This sliding jaw carries a bolted-on top jaw in a lathe chuck. Depths run back from the body's front face, radii from the spindle axis, jaw open.

- Way: 35 mm wide, floor at 49 mm, its corners R1; cross slot 53 mm wide from 18 to 35 mm, corners R1.5. Body bore radius 42.5 mm, rim 105 mm.
- Drive: plunger T-groove 28 x 9 mm, neck 15 mm, lips up to 11.7 mm thick. Its floor slopes 11.8°, at radius 25.2 mm level with the way's floor and smaller forward. Its front end moves from 5.8 to 26.8 mm deep, drawing the jaw in 4.4 mm; the plunger's axial pull is 8,333 N per jaw.
- Stop: 12 mm peg at radius 66 mm, 8 mm above the way's floor; allow 9 mm inward, 1 mm outward.
- Top jaw: seat 5 mm ahead of the body; serration 1.5 mm x 60°; T-nut 14 h7, head 21 x 9 mm.
- Cover: underside at 5 mm, out to radius 41 mm.
- Grip 25 kN, 20 mm ahead of the seat; 4,760 rpm; greased from the rim.
- 6,000 a year.

A sliding jaw with a loaded hook needs a hard skin over a tough core, so it is 20MnCr5, forged, milled, case hardened and ground.

The hook is 25 mm wide and 8.9 mm thick, with 0.1 mm of play. Its 11 mm neck has R2 roots that end where the groove's lips begin, leaving 5 mm bearing on each side. The grip tilts the jaw, which then rubs in its way, so the hook carries more than the grip: at a friction of 0.07, or 4°, 8,333/tan(11.8° + 4°) = 29,400 N. Closed, 21.9 mm of length is engaged: 29,400/(10 x 21.9) = 134 MPa mean. The ears are eased 1 in 400 toward the front, so a tilted jaw doesn't bear on one edge.

The ribs are 16.95 mm high for 0.05 mm of play, and their chamfers clear the slot's radii. The T-slot is 14.02 mm wide above a 22 x 10 mm chamber. The inner end steps down to pass under the cover.

A 13 x 22 mm pocket gives the peg its 10 mm of travel. The grease nipple sits in a 10.5 mm deep seat in the outer end, and drillings lead to both rib faces and the hook.

The part in build123d (millimetres):

```python
"""Master jaw, open: x is the radius from the spindle axis, and z runs forward from 85 mm behind the body's front face."""

import math
from build123d import *

STROKE, JAW_TRAVEL = 21, 4.4  # of the plunger, and of each jaw
SLOPE = JAW_TRAVEL / STROKE
WEDGE = math.degrees(math.atan(SLOPE))
PLAY, HOOK_PLAY, RELIEF = 0.05, 0.1, 0.3  # in the ways; in the wedge; at faces that don't bear
COARSE = {4: 0.7, 5: 0.8, 6: 1, 8: 1.25, 10: 1.5, 12: 1.75, 20: 2.5}  # ISO metric pitches
EDGE = 0.4
RECESS_DEEP = 5
WAY_W = 35
WAY_Z = 36
RIB_W, RIB_Z, RIB_H = 53, 50, 17
STOP_R = 66
STOP_M = 12
SERRATION_R, PITCH, TEETH, TOOTH_ANGLE, TOOTH_DEEP = 46.3, 1.5, 40, 60, 1.1
JAW_END = SERRATION_R + TEETH * PITCH
JAW_Z, JAW_TOP, STEP_Z = WAY_Z + RELIEF, 90, 79
END_FLAT, END_BEVEL = 30, 15  # the outer end follows the rim
RIB_CHAMFER, LEAD_IN = 1.2, 0.8  # they clear the radii of the way; the second also leads the hook into its groove
ROOT_R, ROOT_H = 1, 4.2  # rounded grinding reliefs beside the ribs
SLOT_W, SLOT_RELIEF_W, SLOT_RELIEF_Z = 14.02, 15, 82  # a T-nut of 14 h7 slides in it
TEE_W, TEE_Z, TEE_H, TEE_FLOOR_R, TEE_ROOF_R = 22, 66.5, 10, 1, 0.5
TEE_END_R, TEE_CORNER_R = 32, 10  # it runs out through the shoulder, and leaves no thin webs at the hook's neck
HOOK_TOP, HOOK_STEP_R = 73, 43
HOOK_W, HOOK_NECK_W, HOOK_R = 25, 11, 2  # the neck's radii end where the plunger's lips begin
EAR_TAPER, EAR_Z = 1 / 400, 42  # ahead of this height the ears are eased, so they bear evenly once the grip has tilted the jaw
NIPPLE_Z, NIPPLE_SEAT_D, NIPPLE_SEAT_DEEP, NIPPLE_M, NIPPLE_TAP = 57, 16, 10.5, 6, 8
POCKET_W, POCKET_DEEP = 13, 9  # for the stop screw
JAW_IN, JAW_OUT = 9, 1  # pushed in to their stops, the hooks line up with a plunger fed from the rear
POCKET_R, POCKET_L = STOP_R + (JAW_IN - JAW_OUT) / 2, JAW_IN + JAW_OUT + STOP_M
GREASE_D, GREASE_END_R = 5, 47  # the gallery behind the nipple
FEED_D, OUTLET_D, CHANNEL_D, CHANNEL_DEEP = 3, 2.5, 3, 0.6
RIB_FEED_R = 72
RIB_FEED_Y = 20.7
RIB_CHANNEL_L = 36
PLUG_M = 4
PLUG_TAP = 4.2
WEDGE_FEED, WEDGE_FEED_L, EAR_FEED_Y, EAR_FEED_D = 29, 28, 10, 2  # the first is down the wedge from the open plunger's front
PLUNGER_L = 52
BOSS_H = 8
GROOVE_REAR_R = 27
GROOVE_H = 9
GROOVE_FRONT_R = GROOVE_REAR_R - SLOPE * PLUNGER_L
NOSE, LIP, SHOULDER = HOOK_PLAY / 2, GROOVE_H - HOOK_PLAY / 2, 21  # the jaw's faces, above the groove's floor
SOCKET_DEEP = 22
SLEEVE_L = 117
COLLAR_L = 25
COLLAR_GAP = 0.2
SLEEVE_Z = HOOK_TOP + PLUNGER_L + BOSS_H - SOCKET_DEEP
SLEEVE_END = SLEEVE_Z + SLEEVE_L
COLLAR_OUT = 106  # with the lengths of the draw gear above, this places the open plunger
OPEN_Z = RECESS_DEEP - COLLAR_OUT + SLEEVE_END + COLLAR_GAP + COLLAR_L - HOOK_TOP  # the plunger's front face then
UP = (Align.CENTER, Align.CENTER, Align.MIN)
DOWN = (Align.CENTER, Align.CENTER, Align.MAX)
OUT = (Align.MIN, Align.CENTER)
SIN, COS = math.sin(math.radians(WEDGE)), math.cos(math.radians(WEDGE))
HOOK = Plane((GROOVE_FRONT_R, 0, OPEN_Z), (COS, 0, SIN), (-SIN, 0, COS))  # x from the groove's floor, z up the wedge
EAR_ANGLE = WEDGE + math.degrees(EAR_TAPER)
EARS = Plane(Pos(GROOVE_FRONT_R + SLOPE * (OPEN_Z - EAR_Z) + LIP / COS, 0, EAR_Z) * Rot(0, -EAR_ANGLE, 0))  # x from their eased faces
PLUGS = [Pos(RIB_FEED_R, s * (RIB_W / 2 - RELIEF), NIPPLE_Z) * Rot(-s * 90, 0, 0) for s in (1, -1)]  # flush in the tips of the ribs


def radial(angle, r, z):
    """A place on a round face, with its z outward."""
    return Rot(0, 0, angle) * Pos(r, 0, z) * Rot(0, 90, 0)


def channel(length):
    """What a ball mill sweeps along x."""
    with BuildPart(mode=Mode.PRIVATE) as swept:
        with BuildSketch():
            SlotCenterToCenter(length, CHANNEL_D)
            split(bisect_by=Plane.XZ)
        revolve(axis=Axis.X)
    return swept.part


bevel = (RIB_W - END_FLAT) / 2 * math.tan(math.radians(END_BEVEL))
tooth = TOOTH_DEEP * math.tan(math.radians(TOOTH_ANGLE / 2))
with BuildPart() as tee:  # room for the T-nut's head
    with BuildSketch(Plane.XY.offset(TEE_Z)), Locations((TEE_END_R, 0)):
        RectangleRounded(JAW_END, TEE_W, TEE_CORNER_R, align=OUT)
    extrude(amount=TEE_H)
    fillet(tee.edges().group_by(Axis.Z)[0], TEE_FLOOR_R)
    fillet(tee.edges().group_by(Axis.Z)[-1], TEE_ROOF_R)
with BuildPart() as jaw:
    with BuildSketch(Plane.YZ) as section:
        with Locations((0, RIB_Z + RIB_H / 2)):
            Rectangle(RIB_W - 2 * RELIEF, RIB_H - PLAY)
        chamfer(section.vertices(), RIB_CHAMFER)
        with Locations((0, JAW_Z)):
            Rectangle(WAY_W - PLAY, JAW_TOP - JAW_Z, align=(Align.CENTER, Align.MIN))
        with Locations((0, RIB_Z + RIB_H / 2)), GridLocations(WAY_W - PLAY + ROOT_H - 2 * ROOT_R, RIB_H - PLAY + ROOT_H, 2, 2):
            RectangleRounded(ROOT_H, ROOT_H, ROOT_R, mode=Mode.SUBTRACT)
    extrude(amount=2 * JAW_END)
    with BuildSketch(HOOK):  # T-hook
        with Locations((SHOULDER, 0)):
            Rectangle(JAW_END, 2 * RIB_W, align=OUT)
        with Locations((NOSE, 0)):
            Rectangle(SHOULDER, HOOK_W, align=OUT)
        with Locations((LIP, 0)), GridLocations(0, HOOK_NECK_W + RIB_W, 1, 2):
            RectangleRounded(SHOULDER - LIP, RIB_W, HOOK_R, align=OUT, mode=Mode.SUBTRACT)
    extrude(amount=JAW_TOP, both=True, mode=Mode.INTERSECT)
    with BuildSketch(EARS), GridLocations(0, HOOK_NECK_W + RIB_W, 1, 2):  # eased ears
        RectangleRounded(GROOVE_H, RIB_W, HOOK_R, align=OUT)
    extrude(amount=JAW_TOP, both=True, mode=Mode.SUBTRACT)
    underside = jaw.faces().sort_by(Axis.Z)[0]
    chamfer(underside.edges(), LEAD_IN)
    with BuildSketch():
        Polygon((0, -RIB_W / 2), (JAW_END - bevel, -RIB_W / 2), (JAW_END, -END_FLAT / 2),
                (JAW_END, END_FLAT / 2), (JAW_END - bevel, RIB_W / 2), (0, RIB_W / 2), align=None)
    extrude(amount=JAW_TOP, mode=Mode.INTERSECT)
    with Locations((0, 0, STEP_Z)):  # steps that pass under the cover
        Box(2 * SERRATION_R, RIB_W, JAW_TOP, align=UP, mode=Mode.SUBTRACT)
    with Locations((0, 0, HOOK_TOP)):
        Cylinder(HOOK_STEP_R, JAW_TOP, align=UP, mode=Mode.SUBTRACT)
    add(tee.part, mode=Mode.SUBTRACT)
    for wide, low, high in ((SLOT_W, TEE_Z, JAW_TOP), (SLOT_RELIEF_W, TEE_Z + TEE_H, SLOT_RELIEF_Z)):
        with BuildSketch(Plane.XY.offset(low)):
            SlotCenterPoint((JAW_END, 0), (SERRATION_R, 0), wide)
        extrude(amount=high - low, mode=Mode.SUBTRACT)
    with BuildSketch(Plane.XZ):  # serration
        with Locations([(SERRATION_R + i * PITCH, JAW_TOP) for i in range(TEETH + 1)]):
            Polygon((-tooth, 0), (0, -TOOTH_DEEP), (tooth, 0), align=None)
    extrude(amount=WAY_W, both=True, mode=Mode.SUBTRACT)
    with Locations(radial(0, JAW_END, NIPPLE_Z)):
        CounterBoreHole(NIPPLE_M / 2, NIPPLE_SEAT_D / 2, NIPPLE_SEAT_DEEP, NIPPLE_SEAT_DEEP + NIPPLE_TAP)
        Cone(NIPPLE_SEAT_D / 2, NIPPLE_SEAT_D / 2 + EDGE, EDGE, align=DOWN, mode=Mode.SUBTRACT)
        Hole(GREASE_D / 2, JAW_END - GREASE_END_R)
        with Locations((0, 0, GREASE_END_R - JAW_END)):  # the drill's point
            Cone(0, GREASE_D / 2, GREASE_D / 2 / math.tan(math.radians(70)), align=DOWN, mode=Mode.SUBTRACT)
    with Locations(PLUGS):  # grease to the ribs: across, then up and down into a channel on each face
        CounterBoreHole((PLUG_M - COARSE[PLUG_M]) / 2, PLUG_M / 2, PLUG_TAP, RIB_W / 2)
    with Locations((RIB_FEED_R, 0, RIB_Z + RIB_H / 2)), GridLocations(0, 2 * RIB_FEED_Y, 1, 2):
        Cylinder(OUTLET_D / 2, RIB_H, mode=Mode.SUBTRACT)
        with Locations([(0, 0, s * ((RIB_H - PLAY + CHANNEL_D) / 2 - CHANNEL_DEEP)) for s in (1, -1)]):
            add(channel(RIB_CHANNEL_L), mode=Mode.SUBTRACT)
    with Locations(HOOK.location * Pos(NOSE, 0, -WEDGE_FEED) * Rot(0, -90, 0)):  # to the wedge: along the nose, then through both ears
        Hole(FEED_D / 2, WEDGE_FEED_L)
        with Locations((0, 0, CHANNEL_D / 2 - CHANNEL_DEEP)):
            add(channel(2 * EAR_FEED_Y), rotation=(0, 0, 90), mode=Mode.SUBTRACT)
        with GridLocations(0, 2 * EAR_FEED_Y, 1, 2):
            Hole(EAR_FEED_D / 2, GROOVE_H)
    with BuildSketch(Plane.XY.offset(JAW_Z)):
        with Locations((POCKET_R, 0)):
            SlotOverall(POCKET_L, POCKET_W)
    extrude(amount=POCKET_DEEP, mode=Mode.SUBTRACT)

result = jaw.part
```
